Under each of the drone's motors, a cover is needed that houses the speed controller, draws off the heat that this gives to the shelf below, and carries the motor. Measure from the motor's axis, x outward along the arm, z from the top of the shelf below.

The shelf runs from x = −70.95 to 34.95, is 42.8 mm wide and 6 mm thick, with corners rounded to 3.2 mm, and has two M3 threads in each end at y = ±16.5, z = −3. The controller is potted, so water does not harm it. It lies on the shelf from x = −69 to 1, 26 mm wide and 10.5 high; inward of x = −27 it is 40 wide. Its 10 × 13 mm socket stands up past your part at x = −63.5, under a small lid held by M3 screws at x = −61, y = ±11.

Four M4 screws on a 50 mm circle, at 45°, rise through the shelf into the motor's foot. Thrust is 147 N, torque 5 N m. Wet outside. 1,600 a year.

The motor must not stand on a thin roof. Round each M4 screw an 8 mm pillar runs from the roof down to the shelf, so the screws clamp solid metal and carry the thrust. The pillars join the side walls, and their inner faces clear the controller by 0.7 mm.

I mill it from 6061-T6 bar, which conducts heat well from the shelf through the pillars. Two set-ups do the milling, the holes in the end walls are drilled separately, and 1,600 a year is few for a casting die.

The box is 112 × 48 × 20 mm. Its lower 6 mm fits over the shelf with 0.1 mm each side, and M3 screws through the 3 mm end walls hold it there. The side walls are 2.5 mm. The roof is 3 mm, thick enough to tap for the lid's screws, and its underside is 0.5 mm above the controller.

A 13 × 16 mm slot leaves 1.5 mm round the socket. Inside corners have a 3.2 mm radius for the cutter.

The part in CadQuery (millimetres):

```python
"""Controller case. x from the motor's axis; z from the axis of the arm's tube, so the top of the shelf is at z = 27."""

import math
import cadquery as cq


def sin(a): return math.sin(math.radians(a))


def cos(a): return math.cos(math.radians(a))


def polar(r, a): return r * cos(a), r * sin(a)


CLEAR = {3: 3.4, 4: 4.5, 5: 5.5}
CORNERS = (-45, 45, 135, 225)
CUTTER_R = 3.2
CASE_FROM, CASE_TO, CASE_W, CASE_Z, CASE_H, CASE_END, CASE_SIDE, CASE_SCREW = -74, 38, 48, 21, 20, 3, 2.5, 16.5
SHELF_T = 6
PILLAR_D = 8  # round each motor screw, the case stands on the shelf
COVER_X = -61
COVER_SCREW = 11
PHASE_SLOT = (-63.5, 13, 16)
FOOT_PCD = 50
FOOT_HOLES = [polar(FOOT_PCD / 2, a) for a in CORNERS]
CASE_EDGE = 0.8

CASE_TOP = CASE_Z + CASE_H
END_HOLE_DEPTH = 5


def case_block(height, room=False):
    return (
        cq.Workplane("XY", origin=((CASE_FROM + CASE_TO) / 2, 0, CASE_Z))
        .rect(CASE_TO - CASE_FROM - 2 * CASE_END * room, CASE_W - 2 * CASE_SIDE * room)
        .extrude(height)
        .edges("|Z")
        .fillet(CUTTER_R if room else 2)
    )


def case_bay():
    """The room above the shelf, between the four pillars."""
    wall = CASE_W / 2 - CASE_SIDE
    height = CASE_H - CASE_END
    pillars = (
        cq.Workplane("XY", origin=(0, 0, CASE_Z))
        .pushPoints([(x, math.copysign(CASE_W, y)) for x, y in FOOT_HOLES])
        .slot2D(2 * (CASE_W - abs(FOOT_HOLES[0][1])) + PILLAR_D, PILLAR_D, 90)
        .extrude(height)
    )
    return (
        case_block(height, room=True)
        .cut(pillars)
        .edges("|Z")
        .filter(lambda e: abs(e.Center().x) < FOOT_PCD / 2 and abs(e.Center().y) > wall - 0.1)
        .fillet(CUTTER_R)
    )


def phase_slot():
    return (
        cq.Workplane("XY", origin=(PHASE_SLOT[0], 0, 0))
        .rect(*PHASE_SLOT[1:])
        .extrude(CASE_TOP)
        .edges("|Z")
        .fillet(CUTTER_R)
    )


def make_controller_case():
    case = case_block(CASE_H).faces(">Z").edges().chamfer(CASE_EDGE)
    case = case.cut(case_block(SHELF_T, room=True)).cut(case_bay()).cut(phase_slot())

    case_holes = (
        cq.Workplane("XY", origin=(0, 0, CASE_Z + SHELF_T))
        .pushPoints(FOOT_HOLES)
        .circle(CLEAR[4] / 2)
        .extrude(CASE_H - SHELF_T + 1)
    )
    cover_taps = (
        cq.Workplane("XY", origin=(COVER_X, 0, CASE_TOP))
        .pushPoints([(0, -COVER_SCREW), (0, COVER_SCREW)])
        .circle(3 / 2)
        .extrude(-(CASE_END + 0.5))
    )
    case = case.cut(case_holes).cut(cover_taps)

    for x, depth in ((CASE_FROM, END_HOLE_DEPTH), (CASE_TO, -END_HOLE_DEPTH)):
        end_holes = (
            cq.Workplane("YZ", origin=(x, 0, CASE_Z + SHELF_T / 2))
            .pushPoints([(-CASE_SCREW, 0), (CASE_SCREW, 0)])
            .circle(CLEAR[3] / 2)
            .extrude(depth)
        )
        case = case.cut(end_holes)
    return case


result = make_controller_case()
```
